This body guides the jaws of an air gripper, forms its cylinder and bolts to a robot. Measure from the centre of the finger-side face, x along the jaws, z towards the robot plate at z 63. Two T-shaped steel jaws, 29.925 mm wide and 13.925 high over shoulders centred at z 16, with 20.4 mm necks, slide out to x 73; their play must stay under 0.1 mm. A wedge head, 46 x 17 mm, rises to z 26.5. Its rod runs in a 21 mm bush from z 27 to 38. An oval piston, 67.5 x 45.5 mm, sweeps z 29.5 to 53.1 at up to 8 bar, under a 5.4 mm cover that mustn't touch the plate. The cover's spigot, 68.64 x 46.64 mm, reaches down to z 53.9 and seals in the bore's mouth with an O-ring 57 x 1.5. Plate screws sit on 82 x 45 mm, M8 from the plate or M6 from the finger side. Air enters by two G1/8 ports in front, or from the plate at x ±30.5, y 20. Long fingers tilt each jaw with 126 N m. We build 1,500 a year.

Guide, cylinder and mounting faces must stay true to each other, so I mill them in one piece from 7075-T6 bar. Hard anodising, 0.025 mm thick, gives the steel jaws a hard track.

The slot is 30 x 14 mm, held to ±0.025 mm before coating. Half of the coat grows outward, which leaves about 0.05 mm of play. The 11 mm bores for the M6 heads come within 2 mm of the slot, so it can hardly be wider.

The bore is an oval of 68 x 46 mm, with its floor at z 29. Over the wedge's 18 mm wide pocket only 2 mm of floor remains. At 8 bar that strip sees 0.5 x 0.8 x (18 / 2)² = 32 MPa.

Air falls through 4 mm drillings beside the bore and enters by shallow windows. The bore's mouth is 0.4 mm wider a side, so the piston's seal isn't cut on the upper windows as it goes in. The cover's recess is 5.5 mm deep, which keeps the cover under the base.

CAD program (CadQuery, mm):

```python
"""Housing."""

import math
import cadquery as cq

G18 = 9.73  # G1/8 to ISO 228
CORE = {2: 1.6, 2.5: 2.05, 3: 2.5, 4: 3.3, 5: 4.2, 6: 5, 8: 6.8, G18: 8.8}
POINT = 0.3  # a drill's cone, in diameters
LEAD_IN = 0.3
LENGTH, WIDTH, HEIGHT = 151, 60, 63
STEP_Z, BLOCK_L = 36, 100
BEVEL_X, BEVEL_Y, EDGE_CHAMFER = 5, 3, 2.8
PAD_X, PAD_W, PAD_FOOT_W, PAD_R, PAD_Z = 53.5, 20, 30, 18, 53.5
SLOT_W, NECK_W, LIP_Z, FLOOR_Z = 30, 21, 9, 23  # the T-slot's inner corners are sharp
LIP_CHAMFER, SLOT_LEAD_IN = 0.8, 0.4
RELIEF_W, RELIEF_DEPTH = 12.5, 0.3
LABEL_L, LABEL_W, LABEL_X, LABEL_Z, LABEL_DEPTH = 44, 12, -37, 15, 0.4
MOUNT_X, MOUNT_Y, MOUNT_M, MOUNT_THREAD = 41, 22.5, 8, 17
MOUNT_SEAT_D, MOUNT_SEAT_DEPTH = 12, 4
MOUNT_BORE_D = 11
MOUNT_BORE_Z = 41
CROSS_Z, CROSS_BORE_D = 33, 14
CROSS_D, CROSS_BORE_DEPTH = 8.5, 16
COVER_T, COVER_GAP = 5.4, 0.2
COVER_SUNK = 0.1
COVER_X, WAVE_Y, WAVE_R, LOBE_X, LOBE_R = 34, 16.3, 19.5, 48.3, 16  # the wave's corners before they are rounded
COVER_SCREW_X, COVER_SCREW_Y, LOBE_SCREW_X = 23.5, 25.5, 38.5
COVER_M = 4
COVER_THREAD = 9
COVER_DRILL = 11
COVER_Z = HEIGHT - (COVER_SUNK + COVER_T)
BORE_L, BORE_W, BORE_Z = 68, 46, 29
MOUTH_STEP, MOUTH_Z, MOUTH_R, MOUTH_LEAD_IN = 0.4, 53.5, 4, 0.4
MOUTH_L, MOUTH_W = BORE_L + 2 * MOUTH_STEP, BORE_W + 2 * MOUTH_STEP
BOSS_L, BOSS_W = 32, 25
BUSH_D = 21
BUSH_L = 11
FLANGE_T = 1.5
PORT_X, PORT_Z = 31.5, 48
PORT_THREAD, PORT_DRILL = 9.8, 11.3  # G1/8 to ISO 16030: 7.5 of full thread, then the tap's lead
PLUG_M = 5
BASE_PORT_X = 30.5
BASE_PORT_Y = 20
PURGE_Z = 5.5
PURGE_THREAD = 7
RISER_D, TRANSFER_D, TRANSFER_DEPTH = 4, 7, 0.75  # each drilling ends under the cover in an O-ring 5 x 1
WINDOW_X, WINDOW_Y, WINDOW_D, WINDOW_H, WINDOW_Z = 24.6, 14, 16, 1.8, 52.8
POCKET_L, POCKET_W, POCKET_R, POCKET_Z = 54, 18, 5.5, 27
BOSS_Z = POCKET_Z + BUSH_L - FLANGE_T
SHIELD_L, SHIELD_W, SHIELD_R, SHIELD_T, SHIELD_GAP = 44, 46, 5.5, 1, 0.2
SHIELD_SCREW_X = 16
SHIELD_SCREW_Y = 18
SHIELD_HOLE_D = 4.2
SHIELD_M = 2.5
SHIELD_THREAD = 6
SHIELD_DRILL = 7.5
GROOVE_X, GROOVE_Y, GROOVE_D, GROOVE_MOUTH, GROOVE_END_Z = 3, -27.7, 4.2, 3.2, 9
GROOVE_DEPTH, GROOVE_R = 4.3, 1.5
GROOVE_BORE_Z = 15.5  # the undercut is drilled and ends short of the slot
SENSOR_X, SENSOR_HOLE_D = 58.4, 8.5
LEDGE_D, LEDGE_Z = 6.8, 23.8  # the switch is pushed onto this ledge, 0.9 clear of the switch flag that each jaw carries, with its top at z 22.9
CLAMP_H = 16.5
CLAMP_M, CLAMP_SCREW_Y, CLAMP_SCREW_PITCH = 3, 6.4, 7.5
CLAMP_THREAD = 7
CLAMP_DRILL = 8.5
CLAMP_Z = PAD_Z - CLAMP_H / 2


def four(x, y):
    return [(x, y), (-x, y), (-x, -y), (x, -y)]


MOUNTS = four(MOUNT_X, MOUNT_Y)
MOUNT_SEATS = MOUNTS[::2]
COVER_SCREWS = four(COVER_SCREW_X, COVER_SCREW_Y) + [(LOBE_SCREW_X, 0), (-LOBE_SCREW_X, 0)]
SHIELD_SCREWS = four(SHIELD_SCREW_X, SHIELD_SCREW_Y)
RISERS = four(BASE_PORT_X, BASE_PORT_Y)
RISER_ENDS = list(zip(RISERS, (BORE_Z, WINDOW_Z, PORT_Z, BORE_Z)))
WINDOWS = [(x, side * WINDOW_Y, z) for x, z in ((-WINDOW_X, WINDOW_Z), (WINDOW_X, BORE_Z)) for side in (-1, 1)]
SWITCHES = [(-SENSOR_X, 0), (SENSOR_X, 0)]
CLAMP_SCREWS = [(CLAMP_SCREW_Y, side * CLAMP_SCREW_PITCH / 2) for side in (-1, 1)]


def both_ends(corners):
    return corners + [(-x, -y, r) for x, y, r in corners]


GUIDE_OUTLINE = both_ends([(LENGTH / 2 - BEVEL_X, -WIDTH / 2, 0), (LENGTH / 2, BEVEL_Y - WIDTH / 2, 0),
                           (LENGTH / 2, WIDTH / 2 - BEVEL_Y, 0), (LENGTH / 2 - BEVEL_X, WIDTH / 2, 0)])
PAD_END = [(BLOCK_L / 2, -WIDTH / 2, 0), (BLOCK_L / 2, -PAD_FOOT_W / 2, PAD_R), (PAD_X, -PAD_W / 2, 0),
           (PAD_X, PAD_W / 2, 0), (BLOCK_L / 2, PAD_FOOT_W / 2, PAD_R), (BLOCK_L / 2, WIDTH / 2, 0)]


def wave(grow, reach):
    """One wavy end of the cover or its recess, from y = -reach to reach."""
    x = COVER_X + grow
    return [(x, -reach, 0), (x, -WAVE_Y, WAVE_R), (LOBE_X + grow, 0, LOBE_R), (x, WAVE_Y, WAVE_R), (x, reach, 0)]


def slot_outline(grow=0):
    """The T-slot's section, as points (y, z), from the jaw face on one side to the other."""
    neck, side, lip = NECK_W / 2 + grow, SLOT_W / 2 + grow, LIP_Z - grow
    bevel = LIP_CHAMFER - grow * (2 - math.sqrt(2))
    half = [(neck, -1), (neck, lip - bevel), (neck + bevel, lip), (side, lip), (side, FLOOR_Z + grow)]
    return half + [(-y, z) for y, z in half[::-1]]


def rounded(corners):
    points = [(x, y) for x, y, _ in corners]
    sketch = cq.Sketch().polygon(points + points[:1])
    for x, y, radius in corners:
        if radius:
            sketch = sketch.vertices(cq.selectors.NearestToPointSelector((x, y, 0))).fillet(radius).reset()
    return sketch


def turned(*profile):
    """A profile of (radius, z) revolved about z."""
    return cq.Workplane("XZ").polyline(profile).close().revolve(360, (0, 0, 0), (0, 1, 0))


def drilled(d, depth):
    return turned((0, 0), (d / 2, 0), (d / 2, -depth), (0, -depth - POINT * d))


def seat(d, depth, lead_in=LEAD_IN):
    return turned((0, 0), (d / 2 + lead_in, 0), (d / 2, -lead_in), (d / 2, -depth), (0, -depth))


def tapped(m, thread, depth, lead_in=LEAD_IN):
    core = CORE[m]
    return turned((0, 0), (m / 2 + lead_in, 0), (m / 2, -lead_in), (m / 2, -thread), (core / 2, -thread),
                  (core / 2, -depth), (0, -depth - POINT * core))


def on_top(points, z):
    return [cq.Location((x, y, z)) for x, y in points]


def underneath(points, z):
    return [cq.Location((x, y, z), (1, 0, 0), 180) for x, y in points]


def on_front(x, z):
    return cq.Location((x, -WIDTH / 2, z), (1, 0, 0), 90)


def on_end(x, y, z, side=1):
    return cq.Location((side * x, y, z), (0, 1, 0), side * 90)


def cut_at(body, tool, places):
    """The body, less the tool at each of the places."""
    for place in places:
        body = body.cut(cq.Workplane(obj=tool.val().moved(place)))
    return body


def level(z):
    return cq.Workplane("XY", origin=(0, 0, z))


UPWARD = (True, True, False)

# Guide block, cylinder block and the pads for the clamps
body = (
    level(0).placeSketch(rounded(GUIDE_OUTLINE)).extrude(STEP_Z)
    .union(level(STEP_Z).placeSketch(rounded(both_ends(PAD_END))).extrude(PAD_Z - STEP_Z))
    .union(level(PAD_Z).box(BLOCK_L, WIDTH, HEIGHT - PAD_Z, centered=UPWARD))
)

# T-slot with its floor relief and a lead-in at each end, and the long chamfers
slot = (
    cq.Workplane("YZ")
    .polyline(slot_outline()).close().extrude(LENGTH, both=True)
    .moveTo(0, FLOOR_Z).rect(RELIEF_W, 2 * RELIEF_DEPTH).extrude(LENGTH, both=True)
)
edge = (
    cq.Workplane("YZ")
    .polyline([(WIDTH / 2 - EDGE_CHAMFER, 0), (WIDTH / 2, 0), (WIDTH / 2, EDGE_CHAMFER)]).close()
    .extrude(LENGTH, both=True)
)
body = body.cut(slot).cut(edge).cut(edge.mirror("XZ"))
for side in (-1, 1):
    sections = []
    for grow in (0, SLOT_LEAD_IN):
        x = side * (LENGTH / 2 - SLOT_LEAD_IN + grow)
        sections.append(cq.Wire.makePolygon([cq.Vector(x, y, z) for y, z in slot_outline(grow)], close=True))
    body = body.cut(cq.Workplane(obj=cq.Solid.makeLoft(sections, True)))

# Pocket for the wedge, and seat of the shield
body = body.cut(level(0).rect(POCKET_L, POCKET_W).extrude(POCKET_Z).edges("|Z").fillet(POCKET_R))
body = body.cut(
    level(0).rect(SHIELD_L + 2 * SHIELD_GAP, SHIELD_W + 2 * SHIELD_GAP).extrude(SHIELD_T)
    .edges("|Z").fillet(SHIELD_R + SHIELD_GAP)
)
body = cut_at(body, tapped(SHIELD_M, SHIELD_THREAD, SHIELD_DRILL, (SHIELD_HOLE_D - SHIELD_M) / 2),
              underneath(SHIELD_SCREWS, SHIELD_T))

# Recess and threads for the cover
body = body.cut(level(COVER_Z).placeSketch(rounded(both_ends(wave(COVER_GAP, WIDTH)))).extrude(HEIGHT))
body = cut_at(body, tapped(COVER_M, COVER_THREAD, COVER_DRILL), on_top(COVER_SCREWS, COVER_Z))

# Oval bore and its mouth, round the boss that holds the rod's bush
body = (
    body
    .cut(level(BORE_Z).slot2D(BORE_L, BORE_W).extrude(HEIGHT))
    .cut(level(MOUTH_Z - MOUTH_R).slot2D(MOUTH_L, MOUTH_W).extrude(HEIGHT).faces("<Z").edges().fillet(MOUTH_R))
    .cut(level(COVER_Z).slot2D(MOUTH_L + 2 * MOUTH_LEAD_IN, MOUTH_W + 2 * MOUTH_LEAD_IN)
         .extrude(-4 * MOUTH_LEAD_IN, taper=30))
    .union(level(BORE_Z).slot2D(BOSS_L, BOSS_W).extrude(BOSS_Z - BORE_Z))
)
body = cut_at(body, seat(BUSH_D, BOSS_Z - FLOOR_Z), on_top([(0, 0)], BOSS_Z))

# Ports A and B, and the purge port
body = cut_at(body, tapped(G18, PORT_THREAD, PORT_DRILL), [on_front(-PORT_X, PORT_Z), on_front(PORT_X, PORT_Z)])
body = cut_at(body, tapped(PLUG_M, PURGE_THREAD, WIDTH / 2), [on_front(0, PURGE_Z)])

# Drillings join the ports at negative x, in front and in the base, to windows over the piston's travel, and those at positive x to windows under it
for point, z in RISER_ENDS:
    body = cut_at(body, drilled(RISER_D, COVER_Z - z), on_top([point], COVER_Z))
body = body.cut(level(COVER_Z).pushPoints(RISERS).circle(TRANSFER_D / 2).extrude(-TRANSFER_DEPTH))
body = cut_at(body, level(0).circle(WINDOW_D / 2).extrude(WINDOW_H), [cq.Location(window) for window in WINDOWS])

# Mounting holes
body = cut_at(body, tapped(MOUNT_M, MOUNT_THREAD, HEIGHT - STEP_Z), on_top(MOUNTS[1::2], HEIGHT))
body = cut_at(body, seat(MOUNT_SEAT_D, MOUNT_SEAT_DEPTH), on_top(MOUNT_SEATS, HEIGHT))
body = cut_at(body, tapped(MOUNT_M, MOUNT_THREAD - MOUNT_SEAT_DEPTH, HEIGHT - STEP_Z),
              on_top(MOUNT_SEATS, HEIGHT - MOUNT_SEAT_DEPTH))
body = body.cut(level(0).pushPoints(MOUNTS).circle(MOUNT_BORE_D / 2).extrude(MOUNT_BORE_Z))
body = cut_at(body, seat(CROSS_BORE_D, CROSS_BORE_DEPTH), [on_front(-MOUNT_X, CROSS_Z), on_front(MOUNT_X, CROSS_Z)])
body = body.cut(
    cq.Workplane("XZ", origin=(0, -WIDTH / 2, CROSS_Z))
    .pushPoints([(-MOUNT_X, 0), (MOUNT_X, 0)]).circle(CROSS_D / 2).extrude(-WIDTH)
)

# Holes for the inductive switches and their clamps
body = (
    body
    .cut(level(STEP_Z).pushPoints(SWITCHES).circle(SENSOR_HOLE_D / 2).extrude(LEDGE_Z - STEP_Z))
    .cut(level(STEP_Z).pushPoints(SWITCHES).circle(LEDGE_D / 2).extrude(FLOOR_Z - STEP_Z))
)
body = cut_at(body, tapped(CLAMP_M, CLAMP_THREAD, CLAMP_DRILL),
              [on_end(PAD_X, y, CLAMP_Z + z, side) for y, z in CLAMP_SCREWS for side in (-1, 1)])

# C-slots: a drilled bore, opened by a round-bottomed slot with chamfered edges
grooves = on_top([(-GROOVE_X, GROOVE_Y), (GROOVE_X, GROOVE_Y)], COVER_Z)
body = cut_at(body, drilled(GROOVE_D, COVER_Z - GROOVE_BORE_Z), grooves)
body = cut_at(body, seat(GROOVE_D, GROOVE_D), grooves)
body = cut_at(body, level(0).box(GROOVE_MOUTH, 2 * GROOVE_DEPTH, HEIGHT, centered=UPWARD).edges().fillet(GROOVE_R),
              on_top([(-GROOVE_X, -WIDTH / 2), (GROOVE_X, -WIDTH / 2)], GROOVE_END_Z))
for x in (-GROOVE_X, GROOVE_X):
    mouth = (
        cq.Sketch().rect(GROOVE_MOUTH + 2 * LEAD_IN, HEIGHT + 2 * LEAD_IN)
        .vertices().fillet(GROOVE_R + LEAD_IN).reset()
    )
    body = body.cut(
        cq.Workplane("XZ", origin=(x, -WIDTH / 2, GROOVE_END_Z + HEIGHT / 2))
        .placeSketch(mouth).extrude(-2 * LEAD_IN, taper=45)
    )

# Recess for the label
body = body.cut(
    cq.Workplane("XZ", origin=(LABEL_X, -WIDTH / 2, LABEL_Z)).slot2D(LABEL_L, LABEL_W).extrude(-LABEL_DEPTH)
)

result = body
```
